The upper run of a rubber track rests on a pair of rollers, one on each side of its guide lugs. This is one roller.
- Datum: z along the axle from the middle of the track, outward.
- The track's inner face passes 35 mm from the axle's centre. Its lugs reach z 32 and its edge is at z 75.
- Two 6202 bearings, 35 outside, sit side by side from z 38 to 60 on a fixed 15 mm axle.
- An M12 nut with 18 mm flats clamps them from the outer end; a socket must reach it.
- Load: up to 640 N from the track, at up to 440 rpm.
- Mud, water and grit.
- 800 are needed each year.

The track fixes the diameter at 70, and the bearings fix the bore. I turn the roller from aluminium 6061-T6; tread and bearing seat come from one chucking, so they run true to each other.

The tread runs from z 41 to 72, which leaves 9 to the lugs and 3 to the track's edge. Its middle, z 56.5, lies over the outer bearing but 2 beyond that bearing's centre, so this bearing takes a little more than the whole load: 640 × 13 / 11 = 756 N. The bearings start nearer the lugs than the tread does, so a 46 mm hub reaches inward to z 36.

A lip with a 30 mm bore stops the first outer ring at z 38, and a groove at z 60 takes a standard 35 mm circlip. The seat is 0.02 under the bearing's size for a tight fit. Beyond the groove the bore stays at full size to the outer face, so a socket reaches the nut. A shallow 3 mm dish is turned in the outer face.

CAD program (CadQuery, mm):

```python
"""Top roller."""

import cadquery as cq

ROLLER_R = 35
RIM_LANES, ROLLER_RIM, IDLER_HUB, IDLER_DISH = (41, 72), 5, 46, 3
B6202 = (15, 35, 11, 21.4)  # bore, outside, width, inner ring
TIGHT = 0.02
SEAT_35 = B6202[1] - TIGHT

IDLER_LIP, IDLER_LIP_D = 38, 30  # lane of the first bearing and bore of its shoulder
IDLER_CLIP = IDLER_LIP + 2 * B6202[2]
CLIP_35 = (37, 1.6)
ends, mouths = 1, 0.5  # lead-ins outside and in the bore

inner, outer = RIM_LANES
start = IDLER_LIP - 2
hub, lip, seat, clip = IDLER_HUB / 2, IDLER_LIP_D / 2, SEAT_35 / 2, CLIP_35[0] / 2

rim = [
    (hub - ends, start),
    (hub, start + ends),
    (hub, inner),
    (ROLLER_R - 1, inner),
    (ROLLER_R, inner + 1),
    (ROLLER_R, outer - ends),
    (ROLLER_R - ends, outer),
]
bore = [
    (lip + mouths, start),
    (lip, start + mouths),
    (lip, IDLER_LIP),
    (seat, IDLER_LIP),
    (seat, IDLER_CLIP),
    (clip, IDLER_CLIP),
    (clip, IDLER_CLIP + CLIP_35[1]),
    (seat, IDLER_CLIP + CLIP_35[1]),
    (seat, outer - mouths),
    (seat + mouths, outer),
]
body = cq.Workplane("XZ").polyline(rim + bore[::-1]).close().revolve(360, (0, 0, 0), (0, 1, 0))

dish = (
    cq.Workplane("XY", origin=(0, 0, outer - IDLER_DISH))
    .circle(ROLLER_R - ROLLER_RIM)
    .circle(hub)
    .extrude(outer)
)

result = body.cut(dish)
```
